This arm carries a quadcopter's front right motor and hides its leads. Datum: where the arm leaves the body, on the body's joint plane; x outward, in mm. The nose points 55° to the left of x.

- Body socket: 21 wide and 6 deep below the plane at x 0, widening inward; at least 25 long.
- A bonded lid closes the arm from above and screws to the body. Their joint climbs from the plane at x 0 to 46 up at x 118; the lid ends at x 122.
- Motor, 31 across, on a mount plate: axis at x 135, plate seat 50 up. Two M2 screws from below, 17 apart, on a line 100° to the left of x.
- Lamp, 4 × 12 × 4, underneath, 15 from the motor's axis toward the nose.
- Three motor and two lamp leads run inside.
- Lift 8.8 N, torque 0.145 N m.
- Outdoors; 10,000 a year.

I make the arm a trough that becomes a closed tube once the lid is bonded on. The joint follows the widest line of the oval section, so the trough's long sides leave the mould without undercuts. So does the upright face at x 122, where the lid ends, as it leans 1° away from the body. A lean of 2.9° toward the body would suit the lid's mould, but here it would overhang by 0.2 mm over the rim's 4 mm. The lid's designer is asked for the same 1° on the lid's end, which the lower half of the lid's mould can form.

Lift bends the root with 8.8 N × 135 mm = 1.2 N m. In the closed section there, about 20 × 27 mm with 1.5 mm walls, that is only some 2 MPa. Glass-filled PA6 is chosen for stiffness, and the walls keep a reserve for knocks.

A 25 mm spigot enters the body's socket with about 0.3 mm of play at the mouth. At the other end a round bowl, 17 mm deep, sits under the motor. It reaches 17.5 mm behind the axis and 27 mm toward the nose, where the lamp's pocket opens into it. Two hollow columns lead the motor's screws up from below.

The model, in FreeCAD:

```python
"""Front right arm. x and y are the brief's; z = 0 lies 358 mm below the brief's datum."""

import math
import FreeCAD as App
import Part
from FreeCAD import Vector

DRAFT = 1
SPLIT_Z = 358  # the body's joint plane
SHELL = 1.5
HEADING, LENGTH, ROOT_Z, POD_Z = 55, 135, 366, 408
EAR_X = -22  # the lid's two screws, inside the body
ARM_LAMP, ARM_LAMP_AT = (4, 12, 4), (15, 0, -17.8)  # under the pod
POD_SCREWS = [(-6, 6), (6, -6)]
Z = Vector(0, 0, 1)


def slope(degrees):
    return math.tan(math.radians(degrees))


def peg(point, way, d, length, draft=0):
    """A round boss or hole from a point; with draft it narrows along its way."""
    if draft:
        return Part.makeCone(d / 2, d / 2 - length * slope(draft), length, Vector(*point), way)
    return Part.makeCylinder(d / 2, length, Vector(*point), way)


def spline(points, first, last):
    """A smooth cubic through the points, one unit of parameter apart, with the given end derivatives."""
    n = len(points) - 1
    ways = [first] + [Vector() for k in range(n - 1)] + [last]
    for _ in range(60):
        for k in range(1, n):
            ways[k] = ((points[k + 1] - points[k - 1]) * 3 - ways[k - 1] - ways[k + 1]) * 0.25
    poles = [points[0], points[0] + first * (1 / 3)]
    for k in range(1, n):
        poles.append(points[k] * 2 - points[k + 1] + (ways[k] * 2 + ways[k + 1]) * (1 / 3))
    poles += [points[n] - last * (1 / 3), points[n]]
    curve = Part.BSplineCurve()
    curve.buildFromPolesMultsKnots(poles, [4] + [1] * (n - 1) + [4], [float(k) for k in range(n + 1)], False, 3)
    return curve.toShape()


def section(x, half, z0, z1, mid, n=2.6):
    """A full oval across X at x, widest at the height mid, from which both halves lean in with draft."""
    edges = []
    for high in (z1 - mid, z0 - mid):
        lean = slope(2) * abs(high)
        fine = []
        for k in range(101):
            t = k * math.pi / 100
            r = abs(math.sin(t)) ** (2 / n) if 0 < k < 100 else 0
            across = math.copysign(abs(math.cos(t)) ** (2 / n), math.cos(t))
            fine.append(Vector(x, (half - lean * r) * across, mid + high * r))
        run = [0]
        for a, b in zip(fine, fine[1:]):
            run.append(run[-1] + (b - a).Length)
        points = [fine[0]]
        for k in range(1, 10):
            s = run[-1] * k / 10
            i = max(j for j in range(100) if run[j] <= s)
            points.append(fine[i] + (fine[i + 1] - fine[i]) * ((s - run[i]) / (run[i + 1] - run[i])))
        points.append(fine[-1])
        size = run[-1] / 10 / math.hypot(lean, high)
        edges.append(spline(points, Vector(0, -lean, high) * size, Vector(0, -lean, -high) * size))
    return Part.Wire(edges)


POD_PLAN = [(0, 27), (30, 25), (75, 17.5), (120, 17.5), (150, 17.5), (180, 17.5)]  # bearing from ahead, and reach: round behind, a bulb ahead
POD_DEPTH, POD_WAIST = 17, 4  # the pod is widest POD_WAIST under its rim


def pod_bowl(wall):
    """The pod's rounded body. With wall: the room inside it."""
    r = POD_DEPTH - POD_WAIST
    kernel = Part.makeBox(80, 80, 20 - r + POD_WAIST, Vector(-40, -40, -POD_WAIST))
    for bearing, reach in POD_PLAN + [(-b, reach) for b, reach in POD_PLAN[1:-1]]:
        a = math.radians(bearing)
        point = Vector(reach * math.cos(a), reach * math.sin(a), -POD_WAIST)
        normal = Vector(math.cos(a), math.sin(a), slope(-1 if wall else 2))
        normal.normalize()
        behind = Part.makeBox(300, 300, 150, Vector(-150, -150, -150))
        behind.Placement = App.Placement(point - normal * r, App.Rotation(Z, normal))
        kernel = kernel.common(behind).Solids[0]
    return kernel.makeOffsetShape(r - wall, 1e-4, inter=True)


def pod_part(wall, z):
    return pod_bowl(wall).common(Part.makeBox(100, 100, 40, Vector(-50, -50, z - 40)))


def arm_rows():
    """x, half width, underside, top and widest line of an arm."""
    neck, waist = LENGTH - 28, POD_Z - POD_WAIST
    rows = []
    for x in (0, neck / 4, neck / 2, 3 * neck / 4, neck):
        low = ROOT_Z - 15.5 + (POD_Z - 24 - ROOT_Z + 15.5) * x / neck
        top = ROOT_Z + 15.5 + (POD_Z - 2.5 - ROOT_Z - 15.5) * x / neck
        rows.append((x, 12 - 2 * x / neck, low, top, SPLIT_Z + (waist - 2 - SPLIT_Z) * x / neck))
    return rows + [(LENGTH - 17, 9.9, POD_Z - 19.5, POD_Z - 0.9, waist),
                   (LENGTH - 5, 9.7, POD_Z - 14.5, POD_Z - 0.6, waist)]


def arm_hollow(wall):
    """The room inside an arm, from the open end of its spigot into the pod."""
    rows = [(EAR_X - 4, 10.9, ROOT_Z - 18.4, ROOT_Z + 8, SPLIT_Z),
            (1, 10.2, ROOT_Z - 13.5, ROOT_Z + 13.9, SPLIT_Z)] + arm_rows()[1:]
    return Part.makeLoft([section(x, half - wall, low + wall, high - wall, mid)
                          for x, half, low, high, mid in rows], True, True)


def arm_parting():
    """x and z of the widest line, along which an arm and its lid are bonded."""
    return [(-80, SPLIT_Z)] + [(row[0], row[4]) for row in arm_rows()[:-1]]


def lid_room():
    line = arm_parting()
    x, z = line[-1]
    line += [(x + 4.5, z), (x + 4.5 + 30 * slope(DRAFT), z + 30), (-80, z + 30)]  # its end opens upward, to free the trough's mould
    points = [Vector(x, -60, z) for x, z in line]
    return Part.Face(Part.makePolygon(points + points[:1])).extrude(Vector(0, 120, 0))


# An arm's own frame: x runs outward from its seam, z is the product's.
pod = App.Placement(Vector(LENGTH, 0, POD_Z), App.Rotation(Z, -HEADING)).toMatrix()

body = Part.makeLoft([section(*row) for row in arm_rows()], True, False, False, 8)
spigot = Part.makeLoft([section(EAR_X - 3, 10.9, ROOT_Z - 18.4, ROOT_Z + 8.2, SPLIT_Z),
                        section(0, 10.2, ROOT_Z - 13.7, ROOT_Z + 13.7, SPLIT_Z)], True, True)
piece = body.fuse(pod_part(0, 0).transformed(pod)).removeSplitter()
piece = piece.fuse(spigot).removeSplitter()

room = pod_part(SHELL, 1).cut([peg((x, y, 0), -Z, 6.6, 18, -DRAFT) for x, y in POD_SCREWS])
hollow = arm_hollow(SHELL).cut([peg((x, y, 0), -Z, 6.4, 18, -DRAFT).transformed(pod) for x, y in POD_SCREWS])
piece = piece.cut([room.transformed(pod), hollow])

for x, y in POD_SCREWS:
    piece = piece.cut(peg((x, y, -2), -Z, 4.4, 18, -DRAFT).transformed(pod))
    piece = piece.cut(peg((x, y, 1), -Z, 2.4, 4).transformed(pod))

w, h = ARM_LAMP[0] + 0.1, ARM_LAMP[1] + 0.1
lamp = Part.makeBox(w, h, ARM_LAMP[2] + 1, Vector(*ARM_LAMP_AT) - Vector(w / 2, h / 2, 1))
lamp = lamp.makeFillet(1.95, [e for e in lamp.Edges if e.BoundBox.ZLength > 1])
piece = piece.cut(lamp.transformed(pod))

shell = piece.cut(lid_room()).removeSplitter()

result = shell.mirror(Vector(0, 0, 0), Vector(0, 1, 0))
Part.show(result)
```
